Inside a robot arm's strain wave reducer, six M3 screws of class 12.9 clamp the flexible cup's boss to the output flange; this part goes between their heads and the boss. The boss is 23 mm across with an 11 mm bore, and the screws stand on a 17 mm circle. The flange's 10.98 mm pilot comes through the boss and ends 1.6 mm beyond it. The screws are tightened to 2 N m, and the joint passes 20 N m at its peak. Facing the boss, 8 mm away, the motor's end screw spins, and the part and the 3 mm screw heads must keep clear of it. Ten a year.

At 2 N m each screw pulls with about 2 / (0.2 × 0.003) = 3.3 kN, 20 kN in all. The heads alone would press the boss in six small patches. A ring 2 mm thick over the whole boss, 23 mm outside, brings the mean pressure down to 75 MPa. With a friction of 0.15 the clamped boss then holds 20,000 × 0.15 × 0.0085 = 25 N m, above the 20 N m peak.

The 11 mm bore centres the ring on the flange's pilot, helped by a small lead-in on the boss's side. Six 3.4 mm holes leave 1.3 mm of metal inside and outside. Ring and heads together take 5 mm, so 3 mm is left to the spinning screw.

I turn it from stainless 303 bar and drill it. Tumbling takes off the burrs, which would otherwise end up in the reducer's teeth.

The part in FreeCAD (millimetres):

```python
"""Shoulder clamp ring."""

import math
import FreeCAD as App
import Part
from FreeCAD import Vector

CLEAR = {2: 2.4, 2.5: 2.9, 3: 3.4, 4: 4.5, 5: 5.5, 6: 6.6}
LEAD_IN = 0.4
SHOULDER_GEAR = dict(d=50, width=6, pcd=44, screw=3, screw_l=20, cup=35.5, reach=18.5, boss=(23, 3), bore=11, boss_pcd=17, hub=(14.6, 4), shaft=6, set_screw=(3, 4),
                     bearing=(25, 41, 8), case=54, length=32, room=37, motor_pcd=21, pilot=12)
RING_T = 2


def level(points, z):
    return [Vector(x, y, z) for x, y in points]


def ring(d, count, turn=0):
    return [(d / 2 * math.cos(a), d / 2 * math.sin(a)) for a in (math.radians(turn + 360 * k / count) for k in range(count))]


def rod(d, z0, z1):
    return Part.makeCylinder(d / 2, z1 - z0, Vector(0, 0, z0))


def holes(shape, places, d, depth):
    return shape.cut([Part.makeCylinder(d / 2, depth, p - Vector(0, 0, depth)) for p in places])


def sunk(shape, places, d, mouth):
    """A 90 degree countersink from mouth down to d."""
    depth = (mouth - d) / 2
    return shape.cut([Part.makeCone(d / 2, mouth / 2, depth, p - Vector(0, 0, depth)) for p in places])


def seat(shape, places, d, depth):
    """A fitted bore with its lead-in."""
    shape = holes(shape, places, d, depth)
    return sunk(shape, places, d, d + 2 * LEAD_IN)


def cup_screws(gear):
    return ring(gear["boss_pcd"], 6)


gear = SHOULDER_GEAR

washer = rod(gear["boss"][0], 0, RING_T)
washer = seat(washer, level([(0, 0)], RING_T), gear["bore"], RING_T)
washer = holes(washer, level(cup_screws(gear), RING_T), CLEAR[3], RING_T)

result = washer
Part.show(result)
```
